- Covers and holds a small fuse board at the end of a toy's battery trough.
- Datum: the trough's middle line, x outward from the car's centre, y up, z forward from the rear face of the housing's web (the wall that the trough is moulded on).
- Room: x 45.1 to 63.6, y ±5.4, its upper outer corner cut from (59.8, 5.4) to (63.6, 2.5).
- Seat: ledges at z 1.6, with 1.6 mm studs at (55, ±3.6) pointing to the rear.
- Board: 7.2 × 10 mm, centred at x 49.4, rear face at z 3.8. Wires are soldered at (47.4, ±3.2) and leave to the rear.
- A 5 mm screw boss passes through at (59.5, 0).
- Load: the board's own weight in an 850 mm drop.
- Closed once, at the factory; 50,000 a year.

A flat ABS plate, 1.2 mm thick, is enough to carry a board that weighs next to nothing. Its outline follows the trough with a small gap, so it drops in one way only: the cut corner shows which.

The seat is at z 1.6 and the board's rear face at z 3.8, so two feet bridge the distance. They stand at (51.4, ±4.2), clear of the solder joints, and end 0.05 mm from the board. That holds it without bending it.

The two inner corners are cut away by 2.5 mm along x, which leaves a tongue about 4 mm wide. The wires pass on either side of it. A 5.2 mm hole clears the screw boss.

The studs go through 1.8 mm holes and are melted over, since nobody needs to reach the fuse: a resettable one recovers by itself. Plate, feet and holes all draw in one direction from a simple mould.

The part in build123d (millimetres):

```python
"""Protector cover. Origin in the middle of the trough, at the housing's web."""

from build123d import *

WALL = 1.5
DRAFT = 2
BORE_DRAFT = 0.5
LEAD = 0.4  # lead-in chamfers
SCREW_BOSS_D = 4.8
STUD_HOLE_D = 1.8
HOUSING_X, SHOULDER, END_Y, BOTTOM_Y = 67.5, (35.3, 4.5), -20.5, -30
TROUGH_TOP = -15
TROUGH_WALL = 2
TROUGH_X = 63.7
TROUGH_END = 65.2
COVER_SCREW_X = 59.5
CONTACT_X = (43.5, -51)  # faces of the plus and the minus plate, for two AAA cells
PARTITION_T = 1.2
BOARD, BOARD_X, BOARD_Z = (7.2, 10, 0.8), 49.4, 4.6
PROTECTOR_STUD, PROTECTOR_Z, PLATE_T = (55, 3.6), 1.6, 1.2
COVER_X = TROUGH_END
CONTACT_T = 0.4
TROUGH_Y = (TROUGH_TOP + BOTTOM_Y) / 2
TROUGH_W = TROUGH_TOP - BOTTOM_Y - 2 * TROUGH_WALL
CUT = Mode.SUBTRACT


def mirrored(points):
    """An outline from its right half, which runs downward."""
    return [(-x, y) for x, y in points] + points[::-1]


def drafted(start, end, angle=DRAFT, mode=Mode.ADD, sketch=None, edge=0):
    """Extrudes the last sketch from one depth to another, narrowing by the draft angle; edge rounds the far end."""
    solid = extrude(sketch, amount=abs(end - start), taper=angle, mode=Mode.PRIVATE)
    if edge:
        solid = Compound([s.fillet(edge, s.faces().sort_by(Axis.Z)[-1].edges()) for s in solid.solids()])
    solid = Pos(Z=start) * (solid if end > start else solid.mirror(Plane.XY))
    return solid if mode == Mode.PRIVATE else add(solid, mode=mode)


def round_feature(d, start, end, at=((0, 0),), angle=DRAFT, mode=Mode.ADD, edge=0):
    """Round bosses or holes, d across at the start."""
    with BuildSketch() as circles:
        with Locations(*at):
            Circle(d / 2)
    drafted(start, end, angle, mode, circles.sketch, edge)


def square_feature(width, height, start, end, at=((0, 0),), angle=DRAFT, mode=Mode.ADD, edge=0):
    """Rectangular pads or pockets, of that size at the start."""
    with BuildSketch() as rectangles:
        with Locations(*at):
            Rectangle(width, height)
    drafted(start, end, angle, mode, rectangles.sketch, edge)


def bore(d, mouth, floor, at=((0, 0),), angle=BORE_DRAFT, sides=0):
    """Round or hexagonal seats with a lead-in at the mouth."""
    for size, end, taper in ((d, floor, angle), (d + LEAD, mouth + LEAD * (1 if floor > mouth else -1), 30)):
        with BuildSketch() as section:
            with Locations(*at):
                RegularPolygon(size / 2, sides, major_radius=False) if sides else Circle(size / 2)
        drafted(mouth, end, taper, CUT, section.sketch)


def housing_outline(inset=0.0, top=None, bottom=None):
    """The trapezoid, or the part of it between two heights."""
    with BuildSketch() as outline:
        Polygon(*mirrored([SHOULDER, (HOUSING_X, END_Y), (HOUSING_X, BOTTOM_Y)]), align=None)
        if inset:
            offset(amount=-inset, kind=Kind.INTERSECTION)
        if top is not None:
            with Locations((0, (top + bottom) / 2)):
                Rectangle(2 * (COVER_X if inset < WALL else TROUGH_X), top - bottom, mode=Mode.INTERSECT)
    return outline.sketch


start, half = CONTACT_X[0] + CONTACT_T + PARTITION_T + 0.4, TROUGH_W / 2 - 0.25
studs = [(PROTECTOR_STUD[0], side * PROTECTOR_STUD[1]) for side in (1, -1)]
rear = PROTECTOR_Z - PLATE_T
with BuildPart() as cover:
    with BuildSketch():
        add(Pos(Y=-TROUGH_Y) * housing_outline(TROUGH_WALL + 0.2, TROUGH_Y + half, TROUGH_Y - half))
        with Locations((start, 0)):
            Rectangle(TROUGH_X - 0.3 - start, TROUGH_W, align=(Align.MIN, Align.CENTER), mode=Mode.INTERSECT)
        with Locations(*[(start, side * half) for side in (1, -1)]):
            Rectangle(5, 6.4, mode=CUT)
    drafted(PROTECTOR_Z, rear)
    round_feature(SCREW_BOSS_D + 0.4, PROTECTOR_Z, rear, [(COVER_SCREW_X, 0)], 0, CUT)
    bore(STUD_HOLE_D, PROTECTOR_Z, rear, studs)
    # Two feet that hold the board down
    square_feature(1.6, 1.2, PROTECTOR_Z, BOARD_Z - BOARD[2] - 0.05, [(BOARD_X + 2, side * (BOARD[1] / 2 - 0.8)) for side in (1, -1)])

result = cover.part
```
